- Holds one roller under a rail, so that the carriage cannot lift off.
- Datum: the lower front edge of the carriage's front plate, in the block's middle; y back, z down.
- Above it: the plate's edge from y 0 to 12.7, then a block 57 mm wide to y 44.5. That block has two 1/4-20 threads at x ±9.5, y 25, open downwards.
- Roller: 31.75 mm in diameter, 20.6 mm wide, its axis along y at z 17.15, its front face at y 44.5.
- Roller axle: a shoulder screw, 9.5 mm shoulder 25.4 mm long, then 12.7 mm of 5/16-18 thread.
- Load: none in normal travel; 500 N down on the roller in a knock.
- Two per carriage, 240 a year, alike for both ends. Spatter and dust.

The knock tries to peel the block off. It acts at the roller's middle, y 55, while the screws are at y 25. I run the block forward under the plate to y 0, so that it heels on the front edge: 500 × 55 / 25 = 1,100 N, or 550 N in each screw. If it stopped behind the plate, the screws would share 1,700 N.

The block is 57 × 44.5 × 35 mm, milled from aluminium 6061-T6 bar and anodised with the threads masked. The screw heads sit in counterbores 10 mm deep from below.

A reamed seat 5.2 mm deep takes the end of the axle's shoulder, so the shoulder and not the thread takes the side load. The thread behind it goes to a depth of 20 mm. There the given screw positions leave only 2.2 mm of metal between thread and screw holes, which I accept for a part that is rarely loaded.

The model, in FreeCAD:

```python
"""Keeper block. The origin is the brief's datum, but z points up, so the block lies below z = 0."""

import FreeCAD as App
import Part
from FreeCAD import Vector

IN = 25.4
UNC4_CLEAR = 6.75  # 1/4-20
UNC5_D, UNC5_PITCH, UNC5_DRILL = 5 / 16 * IN, IN / 18, 6.55  # 5/16-18
BODY_H = 251
T = IN / 2
COUNTER_D = 11
AXLE_DEPTH = 20
RAIL_H = 8 * IN
RAIL_PLAY = 1.5
ROLLER_D = 1.25 * IN
AXLE_D = 3 / 8 * IN
BLOCK_L = 57
BLOCK_H = 1.25 * IN
AXLE_Y = 19
AXLE_SEAT = 5.2
KEEPER_H = 35
KEEPER_SCREW, KEEPER_Y, KEEPER_SINK = 9.5, 25, 10  # screws from below
KEEPER_AXLE_Z = BODY_H - (T + AXLE_Y + RAIL_H + RAIL_PLAY + ROLLER_D)

piece = Part.makeBox(BLOCK_L, T + BLOCK_H, KEEPER_H, Vector(-BLOCK_L / 2, 0, -KEEPER_H))
for x in (-KEEPER_SCREW, KEEPER_SCREW):
    screw = Vector(x, KEEPER_Y, -KEEPER_H)
    piece = piece.cut(Part.makeCylinder(UNC4_CLEAR / 2, KEEPER_H, screw))
    piece = piece.cut(Part.makeCylinder(COUNTER_D / 2, KEEPER_SINK, screw))

# The reamed seat and the thread of a shoulder screw.
axle = Vector(0, T + BLOCK_H, KEEPER_AXLE_Z)
result = piece
for d, depth in (
    (AXLE_D, AXLE_SEAT),
    (UNC5_D, AXLE_DEPTH),
    (UNC5_DRILL, AXLE_DEPTH + 2 * UNC5_PITCH),
):
    result = result.cut(Part.makeCylinder(d / 2, depth, axle, Vector(0, -1, 0)))

Part.show(result)
```
